On a worn shoulder support, two adjustable straps run up the back from the hip belt. Each passes through a plastic ladder lock, and this part ties that lock to the cloth yoke above it.

Requirements:
- hold the lock by its second bar, 3 mm in diameter and open for 20 mm webbing;
- let the lock tilt on that bar as the wearer bends;
- end in something flat that can be sewn to the yoke;
- carry 145 N, the case where the belt slips and two straps take everything;
- lie flat against the back, in sweat and from -20 to 50 °C.

Quantity: 300 a year.

A loop of webbing meets the whole list: it turns on the bar, lies flat and takes stitches. I use fabric 1 mm thick and 20 mm wide, the full width that the lock takes, so the loop can't wander along the bar.

The piece is cut as a plain strip about 63 mm long and folded round the bar at a 2 mm mid-line radius, which is half the bar plus half the webbing. Past the bar the return leg steps down onto the first one. From there the two lie together for 22 mm, and both ends finish almost flush, 28 mm from the bar.

That 20 × 22 mm lap is for the seam that closes the loop and for the stitches into the yoke. Two legs share the load: 145 / (2 × 20 × 1) = 3.6 MPa.

The part in build123d (millimetres):

```python
"""Back lock tab."""

import math
from copy import copy as shallow
from build123d import *

HAND = (-1, 1)
WEBBING = 1
BAR_D = 3
TAB_LENGTH = 28
BACK_STRAP = (20, 600)


def point(frame, *xyz):
    return (frame * Pos(*xyz)).position


def way(frame, *xyz):
    return point(frame, *xyz) - frame.position


REEVE_R = (BAR_D + WEBBING) / 2


class Band:
    """A strip of sheet along straight runs with a rolled bend at each corner.

    facing is the normal of the first run. The others follow as a straight strap would lie, unless held gives theirs by number.
    """

    def __init__(self, width, thick, points, facing, radii=(), held=None, ends=None):
        self.width, self.thick, self.bends = width, thick, []
        points = [Vector(p) for p in points]
        runs = [(b - a).normalized() for a, b in zip(points, points[1:])]
        normal = runs[0].cross(Vector(facing).cross(runs[0])).normalized()
        self.flats = [Plane(points[0], runs[0], normal)]
        for k, (corner, before, after, radius) in enumerate(zip(points[1:], runs, runs[1:], radii), 1):
            turn = after.cross(Vector(held[k]).cross(after)) if k in (held or {}) else after - before
            crease = normal.cross(turn).normalized()
            crease *= math.copysign(1, crease.dot(normal.cross(before)))
            into, out = ((run - crease * run.dot(crease)).normalized() for run in (before, after))
            angle, up = math.radians(into.get_angle(out)), math.copysign(1, out.dot(normal))
            setback, following = radius * math.tan(angle / 2), out.cross(crease)
            edges = [[(edge + step.dot(across)) / crease.dot(across) for step, across in ((into * setback, normal.cross(before)), (out * -setback, following.cross(after)))] for edge in (-width / 2, width / 2)]
            self.bends.append(dict(start=corner - into * setback, into=into, normal=normal, crease=crease, up=up, radius=radius, angle=angle, edges=edges))
            normal = following
            self.flats.append(Plane(corner, after, normal))
        self.tips = [[(p + flat.y_dir * side * (ends or width) / 2, flat.z_dir) for side in HAND] for p, flat in ((points[0], self.flats[0]), (points[-1], self.flats[-1]))]
        self.end = Plane(points[-1], runs[-1], normal).location

    def run_on(self, run, slant=0):
        """Lengthens the last run; its end may be cut aslant."""
        self.end *= Pos(run, 0)
        self.tips[1] = [(point(self.end, -s * self.width / 2 * math.tan(math.radians(slant)), s * self.width / 2), way(self.end, 0, 0, 1)) for s in HAND]
        return self

    def roll(self, radius, angle, run, skew=0):
        """Adds a bend toward the strip's normal, about a skewed crease, and a straight run."""
        frame, up = self.end * Rot(0, 0, skew), math.copysign(1, angle)
        half, slip = self.width / 2 / math.cos(math.radians(skew)), -radius * math.radians(abs(angle)) * math.tan(math.radians(skew))
        self.bends.append(dict(start=frame.position, into=way(frame, 1, 0, 0), normal=way(frame, 0, 0, 1), crease=way(frame, 0, 1, 0), up=up, radius=radius,
                               angle=math.radians(abs(angle)), edges=[[s * half, s * half + slip] for s in HAND]))
        self.end = frame * Pos(0, slip, up * radius) * Rot(0, -angle, 0) * Pos(0, 0, -up * radius) * Rot(0, 0, -skew)
        self.flats.append(Plane(self.end))
        return self.run_on(run)

    def reeve(self, tail, angle=180):
        """Takes the webbing back round the bar and down onto the first leg, where the tail lies."""
        return self.roll(REEVE_R, angle, 1.1).roll(REEVE_R, 45, 2.4).roll(REEVE_R, -45, tail)

    def length(self):
        runs = sum((b[0][0] + b[1][0] - a[0][0] - a[1][0]).length / 2 for a, b in self.sections())
        return runs + sum(math.hypot(bend["radius"] * bend["angle"], bend["edges"][0][1] - bend["edges"][0][0]) for bend in self.bends)

    def facing_layer(self, thick):
        """A second strip that lies on this one's face."""
        layer, lift = shallow(self), (self.thick + thick) / 2
        layer.thick, layer.flats = thick, [flat.offset(lift) for flat in self.flats]
        layer.tips = [[(at + normal * lift, normal) for at, normal in tip] for tip in self.tips]
        layer.bends = [{**bend, "start": bend["start"] + bend["normal"] * lift, "radius": bend["radius"] - bend["up"] * lift} for bend in self.bends]
        return layer

    def across(self, bend, part):
        """Both edge points, with the normal there, part of the way round a bend."""
        c, s = math.cos(bend["angle"] * part), math.sin(bend["angle"] * part)
        middle = bend["start"] + (bend["into"] * s + bend["normal"] * bend["up"] * (1 - c)) * bend["radius"]
        return [(middle + bend["crease"] * (a + (b - a) * part), bend["normal"] * c - bend["into"] * bend["up"] * s) for a, b in bend["edges"]]

    def corners(self, section):
        return [section[edge][0] + section[edge][1] * face * self.thick / 2 for edge, face in ((0, -1), (1, -1), (1, 1), (0, 1))]

    def sections(self):
        """The two ends of each straight run."""
        stops = [self.tips[0], *(self.across(bend, part) for bend in self.bends for part in (0, 1)), self.tips[1]]
        return list(zip(stops[::2], stops[1::2]))

    def on(self, run, along, lift=0):
        return self.flats[run].location * Pos(along, 0, lift)

    def part(self):
        skin = [Face(Wire.make_polygon(self.corners(tip))) for tip in self.tips]
        for a, b in ((self.corners(a), self.corners(b)) for a, b in self.sections()):
            skin += [Face(Wire.make_polygon([a[k - 1], a[k], b[k], b[k - 1]])) for k in range(4)]
        for bend in self.bends:
            rails = [Edge.make_spline(list(rail)) for rail in zip(*(self.corners(self.across(bend, k / 16)) for k in range(17)))]
            skin += [Face.make_surface_from_curves(rails[k - 1], rails[k]) for k in range(4)]
        with BuildPart() as p:
            add(Solid(Shell(skin)))
        return p.part


def tab_band(width):
    """A loop, sewn shut round a ladder lock's second bar."""
    return Band(width, WEBBING, [(-TAB_LENGTH, 0, -REEVE_R), (0, 0, -REEVE_R)], (0, 0, 1)).reeve(TAB_LENGTH - 6)


result = tab_band(BACK_STRAP[0]).part()
```
